Between a hard plastic key and a small tactile switch something must give, or the switch takes whatever the finger does. 150,000 are needed a year.
- It sits in a pocket in the key's underside, 3.6 x 3.0 mm with 0.5 mm corners, 2.8 mm deep, and must stay there without glue.
- The switch's plunger is 2.6 x 1.0 mm, its long side along the pocket's. At rest its tip is 0.2 mm below the pocket's mouth.
- The switch clicks at 2.2 N after 0.3 mm. The key is stopped after about 0.7 mm.
- The click must come at least 0.2 mm before that stop, and the switch should see no more than 12 N.
- At assembly the plunger slides in sideways, along the pocket's 3.0 mm side.

The key travels 0.4 mm further than the plunger can, and the pad has to absorb that. Silicone of 70 Shore A gives about 18 N/mm in this shape, an estimate to be tested. It yields 2.2 / 18 = 0.12 mm at the click, which therefore comes at 0.42 mm. At the stop it presses with about 18 x 0.4 = 7 N.

Compression moulding suits a solid block this small. The body is 3.68 x 3.08 mm, 0.04 mm oversize a side, so it holds by its own squeeze; its inner end is chamfered 0.3 mm to start it.

The nose reaches 0.2 mm out of the pocket and just touches the plunger. It tapers from 2.4 to 1.2 mm along the sliding direction, so the plunger rides in under a ramp and does not catch an edge.

CAD program (CadQuery, mm):

```python
"""Key pad."""

import cadquery as cq

WALL = 1.7
LEAD_IN = 0.3
ROOT_R = 0.5
CLOSE_PLAY = 0.1  # from each end of the nose's root to the pocket's wall
KEY_W = 5.4
KEY_L = 4.8
KEY_PROUD = 1
KEY_WALL = 0.9
KEY_ROOF = 1.2
KEY_FLANGE_T = 1
KEY_LIFT = 0.3
KEY_H = KEY_FLANGE_T + KEY_LIFT + WALL + KEY_PROUD
PAD_W, PAD_L, PAD_TIGHT, PAD_SINK = KEY_W - 2 * KEY_WALL, KEY_L - 2 * KEY_WALL, 0.08, 0.3
NOSE_W, NOSE_L, NOSE_DROP = 2.8, 1.2, 0.2

# Pushed into its key. The plunger slides in under the ramp of its nose
pad = (
    cq.Workplane("XY", origin=(0, 0, PAD_SINK))
    .rect(PAD_W + PAD_TIGHT, PAD_L + PAD_TIGHT)
    .extrude(KEY_H - KEY_ROOF - PAD_SINK)
    .edges("|Z")
    .fillet(ROOT_R)
    .faces(">Z")
    .edges()
    .chamfer(LEAD_IN)
)
nose_root = (
    cq.Sketch()
    .rect(PAD_W - 2 * CLOSE_PLAY, PAD_L - 2 * LEAD_IN)
    .vertices()
    .fillet(ROOT_R)
    .reset()
)
nose_tip = cq.Sketch().rect(NOSE_W, NOSE_L).vertices().fillet(LEAD_IN).reset()
nose = (
    cq.Workplane("XY")
    .placeSketch(
        nose_root.moved(cq.Location(cq.Vector(0, 0, PAD_SINK))),
        nose_tip.moved(cq.Location(cq.Vector(0, 0, -NOSE_DROP))),
    )
    .loft()
)

result = pad.union(nose)
```
